- The thumb piece of a latch on a hot-plug power module. The technician must pick it out at a glance among parts that are not for touching.
- It sits on a hardened steel prong 0.8 thick, 5.4 wide and 9 long, with a 2 mm hole halfway along. Datum: middle of the prong's root, prong pointing forwards.
- The thumb pushes on the right side, square to the prong and in its plane, with up to 20 N; travel 5 mm.
- It must never come off or rattle.
- Room: 11.5 mm forwards from the root, where the module's handle ends.
- Indoor use beside warm exhaust air; flame rating V0.
- 200,000 a year.

A pushed-on cap could work loose, so the tab is moulded over the prong, and plastic fills the 2 mm hole as a key. The material is magenta PC-ABS, V0, so the colour goes right through.

The body is 9.6 wide, 11.4 long and 4 thick. That leaves 1.6 of plastic on each flat of the prong and 2.4 beyond its tip. On the thumb's side it flares to 6 high, which spreads 20 N over about 68 mm², or 0.3 MPa.

Eighteen shallow dimples give grip on that face. They lie across the mould's opening direction, so a slide forms them. The prong lies in the parting plane, where the two mould halves can hold it. A shallow ramp rises on each flat.

The part in CadQuery (millimetres):

```python
"""Release tab."""

import cadquery as cq

T = 0.8  # thickness of the prong
TAB_W, TAB_L, TAB_T, PAD_H, PRONG_W, PRONG_L = 9.6, 11.4, 4, 6, 5.4, 9

face = TAB_W / 2

# flares out to the thumb pad
outline = [(-face, TAB_T / 2), (face - 2, TAB_T / 2), (face - 0.8, PAD_H / 2), (face, PAD_H / 2)]
tab = (
    cq.Workplane("XZ")
    .polyline(outline + [(x, -z) for x, z in reversed(outline)])
    .close()
    .extrude(TAB_L)
    .edges("|Z and <X")
    .fillet(0.8)
)

# a ramp on each flat
ramps = (
    cq.Workplane("YZ", origin=(-face + 1.8, 0, 0))
    .polyline([(0, -TAB_T / 2), (-8, -TAB_T / 2 - 0.7), (-8, TAB_T / 2 + 0.7), (0, TAB_T / 2)])
    .close()
    .extrude(3.4)
)

dimples = (
    cq.Workplane("ZY", origin=(face, -TAB_L / 2, 0))
    .rarray(1.9, 1.7, 3, 6)
    .circle(0.5)
    .extrude(0.25, taper=30)
)

# the prong that carries the tab
prong = (
    cq.Workplane("XY", origin=(0, -PRONG_L / 2, 0))
    .rect(PRONG_W, PRONG_L)
    .circle(1)  # keys the moulding
    .extrude(T / 2, both=True)
)

result = tab.union(ramps).cut(dimples).cut(prong)
```
